An electric actuator lifts a mower's deck by pushing on a pin. A lever holds the pin's inner end; this part holds the outer end from a cross bar.

- The cross bar is a steel tube, 20 mm outside. The pin is 8 mm, parallel to the bar, with 49.1 mm between their axes.
- Along the pin, from the actuator's centreline: the lever's middle is 31 mm inboard, and this part's middle is 15 mm outboard. The actuator's rod is 20 mm in diameter.
- The part turns with the bar and must not slip on it.
- The actuator pushes with 1,500 N, at worst square to the line between bar and pin.
- Outdoors, wet grass. 800 a year.

The pin is a beam between lever and link, so this side takes 1,500 × 31 / 46 = 1.0 kN. At 49 mm from the bar that is 50 N m, which the link must pass into the tube.

A flat 6 mm plate does it. At the bar it is 34 mm wide with a 20.3 mm hole, which leaves a section modulus of 910 mm³ and a stress of 55 MPa. The pin presses on its 8.2 mm hole with 1,000 / (8 × 6) = 21 MPa. S235 is ample, and it welds well to the tube.

The outline is two bosses, 17 and 13 mm in radius, joined by straight tangents, so the laser cuts it in one pass and no corner snags grass. The inner face lies 2 mm clear of the actuator's rod. After welding the link is powder coated with the bar, with the coat masked where the pin needs bare metal.

The part in OpenSCAD (millimetres):

```openscad
// Outer link. The origin is the pivot on which lever and bar turn, which lies off this plate. Each hole is given as its distance from there and its angle from the x axis.

$fn = 96;

ARM_END_R = 13;
BAR_HOLE = [120, 132.5];
PUSH_HOLE = [72, 126];
BAR_D = 20;
BAR_BOSS_R = 17;
LINK_T = 6;

function polar(p) = p[0] * [cos(p[1]), sin(p[1])];

module link() {
    linear_extrude(LINK_T)
        difference() {
            hull() {
                translate(polar(BAR_HOLE)) circle(BAR_BOSS_R);
                translate(polar(PUSH_HOLE)) circle(ARM_END_R);
            }
            translate(polar(BAR_HOLE)) circle(BAR_D / 2 + 0.15);
            translate(polar(PUSH_HOLE)) circle(8.2 / 2);
        }
}

link();
```
